The camera head of a robotic mower is closed in front by one face plate, which surrounds two lenses and a headlamp. It is the first thing that people look at.

Positions are in mm from the point midway between the lenses, on the plate's back plane; x across, z up.

- Housing: its open front is 56 wide to each side, with its underside at z −16 and the lower corners cut off by about 8. Its walls and floor are 2.5 thick. The front leans back by 0.6 degrees, and the plate with it.
- Cap above: its underside is an arc of radius 162.5, centred at z −140.
- Lens barrels: 15 across, at x ±45, reaching 2.7 forward of the back plane.
- Headlamp lens: 27.9 x 8.9 with rounded ends, centred, put in from behind.
- Lamp light must not leak sideways into the cameras.
- All joints are sealed against hose water.
- One per mower, 50,000 a year.

A lamp between two cameras calls for an opaque plate, and its place calls for a good surface. Black polycarbonate from a polished mould gives both without paint. The gate sits on the back at the crown, where it doesn't show.

The plate is 3 mm thick, so the barrels end 0.3 mm behind its face and the glass is not the first thing to be touched. Their holes are 15.2 mm, which leaves 0.1 mm all round for glue. The lamp's slot is 28 x 9 mm and leaves 0.05 mm a side.

The outline fills the housing's front, and its top follows the cap's arc with 0.05 mm to spare, so that one line of glue can run round it. The sides and the lower edge slope in by 6 degrees toward the front, which frees the plate from the mould. The lower edge runs straight through at z −15.8. The housing's floor ends at z −13.5, so the plate laps it by 2.3 mm and the line of glue closes. An edge raised by 2.8 mm in the middle 36 mm would lie at z −13, and leave a slit 0.5 mm high and 38 mm long that lets hose water in.

The model, in FreeCAD:

```python
"""Camera bezel. Gloss black face. It is glued all round, and so are both lens barrels and the lamp's lens in its openings. The brief's datum lies at (0, 94, 248) here, and the front looks toward -y."""

import math
import FreeCAD as App
import Part
from FreeCAD import Vector

WALL = 3
THIN_WALL = 2.5
GLUE_GAP = 0.1
NECK_TOP = 232
HEAD_FRONT = 94
HEAD_X = 56
CAP_TOP = 273
CAP_R = 165
LENS_X = 45
LENS_Z = 248
LENS_D = 15


def rise(degrees):
    return math.tan(math.radians(degrees))


def both(half):
    """A whole outline from its +x half, which is listed front to rear."""
    return [*half, *[(-x, *rest) for x, *rest in reversed(half)]]


def oblong(x0, x1, y0, y1, r=0):
    return [(x1, y0, r), (x1, y1, r), (x0, y1, r), (x0, y0, r)]


def outline(corners, inset=0.0, z=0.0):
    """A closed wire through convex, anticlockwise corners (x, y) or (x, y, radius), moved inward by inset."""
    points = [Vector(c[0], c[1], z) for c in corners]
    bends = []
    for k, corner in enumerate(corners):
        come = (points[k] - points[k - 1]).normalize()
        go = (points[(k + 1) % len(points)] - points[k]).normalize()
        turn = come.getAngle(go)
        inward = Vector(0, 0, 1).cross(come + go).normalize()
        point = points[k] + inward * (inset / math.cos(turn / 2))
        r = corner[2] - inset if len(corner) > 2 and corner[2] else 0
        back = r * math.tan(turn / 2)
        bends.append((point - come * back, point + inward * (r / math.cos(turn / 2) - r), point + go * back))
    edges = []
    for (start, middle, end), following in zip(bends, bends[1:] + bends[:1]):
        if (end - start).Length > 1e-6:
            edges.append(Part.Arc(start, middle, end).toShape())
        edges.append(Part.makeLine(end, following[0]))
    return Part.Wire(edges)


def prism(corners, z0, z1, inset=0.0, draft=1.0):
    """An outline drawn at z0 and extruded to z1; it narrows on the way by the draft, or widens if that is negative."""
    if not draft:
        return Part.Face(outline(corners, inset, z0)).extrude(Vector(0, 0, z1 - z0))
    return Part.makeLoft([outline(corners, inset, z0), outline(corners, inset + abs(z1 - z0) * rise(draft), z1)], True, True)


def along(profile, y0, y1, inset=0.0, draft=0.0):
    """A front view (x, z) extruded from y0 to y1."""
    place = App.Placement(Vector(0, 0, 0), App.Rotation(Vector(1, 0, 0), 90))
    return prism(profile, -y0, -y1, inset, draft).transformed(place.toMatrix())


def camera_arch(drop):
    """All that lies under the cap's arch, lowered by drop."""
    return Part.makeCylinder(CAP_R - drop, 140, Vector(0, 50, CAP_TOP - CAP_R), Vector(0, 1, 0))


lamp_slot = oblong(-14, 14, LENS_Z - 4.5, LENS_Z + 4.5, 4.2)
face = both([(HEAD_X - 8, NECK_TOP + 0.2, 8), (HEAD_X, NECK_TOP + 9, 8), (HEAD_X, CAP_TOP)])
back = HEAD_FRONT

bezel = along(face, back, back - WALL, draft=6).common(camera_arch(THIN_WALL + GLUE_GAP / 2))
bezel = bezel.cut(along(lamp_slot, back, back - WALL))
for x in (LENS_X, -LENS_X):
    bezel = bezel.cut(Part.makeCylinder(LENS_D / 2 + GLUE_GAP, WALL, Vector(x, back, LENS_Z), Vector(0, -1, 0)))

result = bezel
Part.show(result)
```
